Three of these pins join the levers of each crimping tool, which makes 9,000 a year.

Each goes through a forked head and an 8 mm thick eye between its walls. Measured from the middle of the eye, the outer faces of the fork are at ±13 mm. All holes are ground to 10.00 mm, and the fork's rear mouth has a 0.5 mm lead-in. The flat round the hole is at least 14 mm across.

The eye pushes sideways with 10.6 kN and the two walls share it. At the busiest joint the levers turn about 130° against each other at every stroke, often with grit about. The joint is never opened in service, and the pin must not work out when the tool is dropped.

A joint that is never opened can be riveted, which needs no clip or thread. The pin is cold-headed in 16MnCr5, a quick process for 9,000 a year. Only its middle is case-hardened, against wear; the ends stay soft, so the front one can be upset without cracking.

The shank is ground to 9.97 mm and is 26 mm long between heads. Two planes share the load: 10,600 / (2 × 78 mm²) = 68 MPa.

Both heads are 12.5 mm across and 1.8 mm high. They cover the hole, which is 11 mm wide at the rear lead-in, and bear on the flat beyond. Their rims have a 0.8 mm radius, so they do not catch. The front head carries the eight-rayed mark, 0.25 mm deep, that the riveting tool leaves.

The model, in CadQuery:

```python
"""Toggle pin. As riveted: the front head carries the star of the riveting tool."""

import cadquery as cq

PLAY = 0.03  # off a ground pin in its ground hole
BOSS_T = 26
TOGGLE_D = 10
RIVET_D, RIVET_H, RIVET_EDGE_R = 12.5, 1.8, 0.8
STAR_RAYS, STAR_R, STAR_RAY, STAR_DEPTH = 8, 3.2, (3.6, 0.7), 0.25

pin = (
    cq.Workplane("XY")
    .cylinder(BOSS_T, (TOGGLE_D - PLAY) / 2)
    .pushPoints([(0, 0, (BOSS_T + RIVET_H) / 2), (0, 0, -(BOSS_T + RIVET_H) / 2)])
    .cylinder(RIVET_H, RIVET_D / 2)
)
pin = pin.edges("<Z or >Z").fillet(RIVET_EDGE_R)
pin = (
    pin.faces(">Z")
    .workplane(origin=(0, 0, 0))
    .polarArray(STAR_R, 0, 360, STAR_RAYS)
    .slot2D(*STAR_RAY)
    .cutBlind(-STAR_DEPTH)
)

result = pin
```
